Each pole of our 100 A main breaker has its own handle, and a tie across the front joins the two. The handle switches the contact arm and, pushed past off, resets the tripped mechanism. Its pivot, a 2 mm pin, is the datum: x to the right, y forward, contacts closed.

- Case: 17.5 mm wide inside, roof at y = 3.5, front at y = 8 with a slot 16 mm long and 12.5 mm wide.
- Tie: underside 19.8 mm from the pivot, top 26.8 mm, with a 4.9 x 6.4 mm pocket and a 2 mm cross rivet at 22.6 mm. A hand pushes it with up to 50 N.
- Contact arm: two 1.5 mm legs, 8.4 mm apart inside, with round toes of 1.6 mm radius at (2.7, -11.7). A 7.2 mm spring between them presses them forward with 55 N.
- Cradle: pivots at (-10.6, -26.5) and carries a 2 mm reset pin 14.1 mm from there, straight in front of it while latched. A trip turns the cradle 22° clockwise; reset must take it back to 2° past latched.

Off is at 34° clockwise from on, reset at 36°; after a trip a light coil spring moves the handle to 9.5°. The parts are live and arcs occur. Produce 200,000 a year.

The handle insulates the hand from a live arm beside an arc, so it is compression moulded in BMC, which does not melt.

A round hub of 8.4 mm radius nearly fills the case's slot at every angle. Behind it a slot 8.2 mm wide clears the 7.2 mm spring and leaves a cheek on each side. The cheeks' sockets are open to the rear, because the spring keeps the arm's toes seated. Bearing pressure is 55 / (2 x 3.2 x 1.5) = 5.7 MPa.

After a trip, lobes on the cheeks meet the reset pin at 9.5° and push it all the way to 36°; in plain switching they touch it only past off. A tail meets the case's roof as the on stop, and its pip locates the spring that moves the handle after a trip.

The stem is 5 x 11.8 mm. With 25 N per handle at the tie's top, it sees 25 x 18.4 / 49 = 9 MPa where it leaves the hub. It ends in a 4.6 x 6 mm peg that fits the tie's pocket and has a 2.1 mm cross hole for the rivet.

The model, in build123d:

```python
"""Handle. Its lobes push the reset pin; its tail stops on the roof and has a pip for the handle spring.

The pivot is at x = -10, y = 54, not at the origin.
"""

from build123d import *

SIDES = LEFT, RIGHT = -1, 1
DRAFT = 0.6
HUB, HUB_R, HUB_HALF, HUB_PIN, LEAN = (-10, 54), 8.4, 5.9, (2, 16), 4
STEM = Pos(*HUB) * Rot(0, 0, LEAN)
TIE_SPAN = (19.8, 26.8)
TIE_PIN = 22.6
PEG_SECTION = (4.6, 6)
ROOM = 8.75
ROOF = 57.5
ARM_TOE = 1.6
SOCKET, TAIL = (tuple(Vector(HUB) + Vector(0, -r).rotate(Axis.Z, angle))[:2] for r, angle in ((12, 13), (18, 84)))
TAIL_R, TAIL_OUTLINE = 1.8, [(-5, 50), (7.9, 50.4), (7.9, 53), (4, 53), (2.6, ROOF - 0.05), (-5, ROOF - 0.3)]
RESET_LOBE = [(-17.7, 50.5), (-10.25, 36.6, 0.8), (-8.4, 36.6, 0.8), (-8.1, 42.3), (-7, 43.1), (-3.8, 42, 0.8), (-3.8, 50.5)]
CHEEK, CEILING = 4.1, 51.6
CUT = Mode.SUBTRACT


def outline(points):
    """A polygon; a third number rounds that corner."""
    with BuildSketch() as sketch:
        Polygon(*[p[:2] for p in points], align=None)
        for x, y, r in (p for p in points if p[2:] and p[2]):
            fillet(sketch.vertices().sort_by_distance((x, y, 0))[0], r)
    face = sketch.face()
    return face if face.normal_at().Z > 0 else -face


def oblong(x0, x1, y0, y1, r=0):
    return outline([(x0, y0, r), (x1, y0, r), (x1, y1, r), (x0, y1, r)])


def disc(at, d):
    return Pos(*at) * Face(Wire.make_circle(d / 2))


def prism(face, start, end, draft=0, plane=Plane.XY):
    """The face extruded from start to end along the plane's normal; draft narrows it toward the end."""
    solid = Solid.extrude(face, (0, 0, abs(end - start)))
    if draft:
        solid = solid.draft(solid.faces().filter_by(Axis.Z, reverse=True), Plane.XY, draft)
    return plane.location * Pos(0, 0, start) * (solid if end > start else solid.mirror(Plane.XY))


def drafted(face, start, end, plane=Plane.XY):
    return prism(face, start, end, DRAFT, plane)


def both_ways(face, half, plane=Plane.XY):
    return [drafted(face, 0, s * half, plane) for s in SIDES]


def handle_slot():
    """Room for cradle and spring between the cheeks"""
    return drafted(oblong(-22, 12, -CHEEK, CHEEK), -33, -CEILING, Plane.XZ)


with BuildPart() as handle:
    for face in (disc(HUB, 2 * HUB_R), outline(TAIL_OUTLINE), disc(TAIL, 2 * TAIL_R), STEM * oblong(-2.5, 2.5, 0, TIE_SPAN[0])):
        add(both_ways(face, HUB_HALF))
    add(both_ways(outline(RESET_LOBE), ROOM - 0.25) + both_ways(disc((TAIL[0] + 0.2, TAIL[1] + 2), 2.6), 1.4))
    add(both_ways(STEM * oblong(-PEG_SECTION[0] / 2, PEG_SECTION[0] / 2, 0, TIE_SPAN[1] - 1.9), PEG_SECTION[1] / 2))
    add(handle_slot(), mode=CUT)
    add([drafted(disc(at, d + 0.2), s * deep, 0) for s in SIDES for at, d, deep in ((SOCKET, 2 * ARM_TOE, ROOM), (HUB, HUB_PIN[0], HUB_HALF))], mode=CUT)
    with Locations(STEM * Pos(0, TIE_PIN)):
        Hole(1.05)

result = handle.part
```
